Switchgear of a crawler, about 3 kg, stands on one shelf across its hull, 24 a year. Coordinates are x from the hull's front and y from its middle, in mm. The side walls stand at y ±256. Ledges 30 wide along them take screws at x 100 and 370, y ±240; being welded, they may lie 1 mm off. The space from x 75 to 450 is free.

ST4.8 tapping screws hold the units at these pairs:

- x 262: y −155/−81, 81/155, 198/238
- x 160: y −73/33
- x 152: y 137/243
- x 110: y −205/−95
- x 108: y −68/8
- x 345: y −195/−135
- y −175: x 157/227
- y 78: x 160/230

One clip sits at 108, 26. The screws at 262, 238 and 152, 243 stand over a ledge, which has 8 mm holes for their tips. A box takes M4 screws from below at x 313/385, y ±82. A hand may strike the stop button, at 210, 218, with 300 N.

Twenty-one tapping screws decide the thickness: 3 mm of 5052-H32 gives an ST4.8 thread nearly two pitches in a 3.8 mm pilot, so no unit needs a nut underneath.

The shelf is 508 mm wide, which leaves 2 mm to each wall. Its flat runs from x 80 to 400. There the sheet turns up 39 mm and then back 25 mm, a step that stiffens the long free edge between the ledges. The stop button's load falls 8 mm from a ledge, so it hardly bends the sheet.

Laser cutting makes the outline and all 29 holes in one go, and the brake adds two bends. The four holes for the ledges' screws are 7 mm, to take up the welded frame's error. Those for the box are 4.5 mm.

CAD program (CadQuery, mm):

```python
"""Shelf."""

import math
import cadquery as cq

PILOT = 3.8
FRAME_HOLE = 7  # clearance that takes up the welded frame's shrinkage
SHEET_T, SHEET_R, SHELF_Z = 3, 3, 533
SHELF_X0, SHELF_X1, SHELF_Y, SHELF_LIP_Z, SHELF_LIP = 80, 400, 254, 572, 25
SHELF_SCREW_X, SHELF_SCREW_Y = (100, 370), 240
STOP_X = 210
STOP_Y = 218
BRACKET_SCREW = (52, 20)
CONTACTORS, CONTACTOR_EARS = ((262, -118, 0), (262, 118, 0)), 37  # x, y and turn on the shelf
RELAYS, RELAY_EARS = ((192, -175, 90), (195, 78, 90)), 35
FUSES, FUSE_EARS = ((160, -20, 0), (152, 190, 0)), 53
FUSE_BLOCK, BLOCK_EARS = (110, -150, 0), 55
CONVERTER, CONVERTER_EARS, LAMP_CLIP = (108, -30, 0), 38, (108, 26)
RECEIVER, RECEIVER_EARS = (345, -165, 0), 30
BOX_AT = (349, 0)
BOX_W = 88
BOX_L = 180
BOX_R = 8
BOX_CORNERS = [(a * (BOX_W / 2 - BOX_R), b * (BOX_L / 2 - BOX_R)) for a in (-1, 1) for b in (-1, 1)]


def polar(radius, angles):
    return [(radius * math.cos(math.radians(a)), radius * math.sin(math.radians(a))) for a in angles]


def ears(place, reach):
    x, y, turn = place
    return [(x + dx, y + dy) for dx, dy in polar(reach, (turn + 90, turn + 270))]


SHELF_UNITS = [*((p, CONTACTOR_EARS) for p in CONTACTORS), *((p, RELAY_EARS) for p in RELAYS), *((p, FUSE_EARS) for p in FUSES), (FUSE_BLOCK, BLOCK_EARS), (CONVERTER, CONVERTER_EARS), (RECEIVER, RECEIVER_EARS)]
SHELF_PILOTS = [*(spot for place, reach in SHELF_UNITS for spot in ears(place, reach)), *((STOP_X + BRACKET_SCREW[0], STOP_Y + s * BRACKET_SCREW[1]) for s in (-1, 1)), LAMP_CLIP]
SHELF_SCREWS = [(x, s * SHELF_SCREW_Y) for x in SHELF_SCREW_X for s in (-1, 1)]
BOX_SCREWS = [(BOX_AT[0] + x, BOX_AT[1] + y) for x, y in BOX_CORNERS]
SHELF_HOLES = [(SHELF_PILOTS, PILOT), (SHELF_SCREWS, FRAME_HOLE), (BOX_SCREWS, 4.5)]
LIP_TOP = SHELF_LIP_Z - SHELF_Z
BEND_R = SHEET_R + SHEET_T  # outer radius of the bends

shelf = (
    cq.Workplane("XZ")
    .moveTo(SHELF_X0, -SHEET_T)
    .lineTo(SHELF_X1 - BEND_R, -SHEET_T)
    .tangentArcPoint((SHELF_X1, SHEET_R), relative=False)
    .lineTo(SHELF_X1, LIP_TOP - BEND_R)
    .tangentArcPoint((SHELF_X1 + SHEET_R, LIP_TOP - SHEET_T), relative=False)
    .lineTo(SHELF_X1 + SHELF_LIP, LIP_TOP - SHEET_T)
    .lineTo(SHELF_X1 + SHELF_LIP, LIP_TOP)
    .lineTo(SHELF_X1 + SHEET_R, LIP_TOP)
    .tangentArcPoint((SHELF_X1 - SHEET_T, LIP_TOP - BEND_R), relative=False)
    .lineTo(SHELF_X1 - SHEET_T, SHEET_R)
    .tangentArcPoint((SHELF_X1 - BEND_R, 0), relative=False)
    .lineTo(SHELF_X0, 0)
    .close()
    .extrude(SHELF_Y, both=True)
)
for spots, d in SHELF_HOLES:
    shelf = shelf.cut(cq.Workplane("XY").pushPoints(spots).circle(d / 2).extrude(-SHEET_T))

result = shelf
```
